Four legs under the front plate of an ion source steer its heavy grid set into place, then serve as feet when the set stands on a bench. Each also holds one end of a lifting handle. Depths run from the plate's underside.

- The plate is 6 mm thick, with a 5.3 mm hole. Above it the handle has a blind M5 thread, 12 mm deep.
- The set drops into a fixed ring whose top meets the plate's underside. The ring is 16 mm thick and has a 10.5 mm hole for each leg. A lower plate, 45 to 50 mm down, has 13 mm holes.
- The lowest grid ring hangs 39 mm down. Legs must be guided before it reaches the fixed ring, and must keep it off the bench.
- One handle may carry 270 N through its two legs.
- High vacuum: no closed air pockets.
- 160 a year.

Length matters most here. At 60 mm the leg reaches 21 mm past the lowest grid ring. It is therefore well into its hole before that ring arrives, and on the bench the ring stands 21 mm clear.

The leg is turned from 304 bar. A 10 mm shank has 0.25 mm of play all round in the 10.5 mm hole, and its last 8 mm taper to 5 mm to find that hole. Behind the taper, 13 mm of full diameter has entered when the grid ring comes level.

An M5 stud, 15 mm long, passes the 6 mm plate and enters the handle by 9 mm. The shoulder clamps the plate between them.

The handle's thread is blind, so a 2 mm bore vents it down the stud into a 3 mm cross hole, which also takes a tommy bar. The stud keeps about 14.2 − 3.1 = 11 mm², and 135 N on it makes only 12 MPa.

CAD program (build123d, mm):

```python
"""Guide leg."""

from build123d import *

def at(points, z, down=False):
    return [Pos(x, y, z) * Rot(180 * down, 0, 0) for x, y in points]


def radial(r, turns, heights):
    return [Rot(0, 0, a) * Pos(r, 0, z) * Rot(0, 90, 0) for a in turns for z in heights]


AXIS = [(0, 0)]
LEG_D = 10
LEG_L = 60
LEG_TIP = 8
LEG_STUD = 15
LEG_VENT = 2
TOMMY_D = 3
TOMMY_Z = -5
TOMMY_HOLE = radial(LEG_D / 2, [0], [TOMMY_Z])


def stepped(z, *steps):
    """The outline of a turned piece from z on: each step is a diameter and the height at which it ends."""
    starts = [z, *(end for _, end in steps)]
    return [(d / 2, level) for (d, end), start in zip(steps, starts) for level in (start, end)]


def tipped(outline, size):
    """The outline with a chamfer at its upper end, where a thread starts."""
    r, z = outline[-1]
    return [*outline[:-1], (r, z - size), (r - size, z)]


LEG_OUTSIDE = tipped([(LEG_D / 4, -LEG_L), *stepped(LEG_TIP - LEG_L, (LEG_D, 0), (5, LEG_STUD))], 0.6)


def closed(outline):
    return Face(Wire.make_polygon([(r, 0, z) for r, z in outline]))


def section(outline):
    """The face between an outline and the axis."""
    return closed([*outline, (0, outline[-1][1]), (0, outline[0][1])])


def holes(places, d, depth=None):
    with Locations(*places):
        Hole(d / 2, depth)


with BuildPart() as part:
    revolve(section(LEG_OUTSIDE))
    holes(TOMMY_HOLE, TOMMY_D)
    holes(at(AXIS, LEG_STUD), LEG_VENT, LEG_STUD - TOMMY_Z)

result = part.part
```
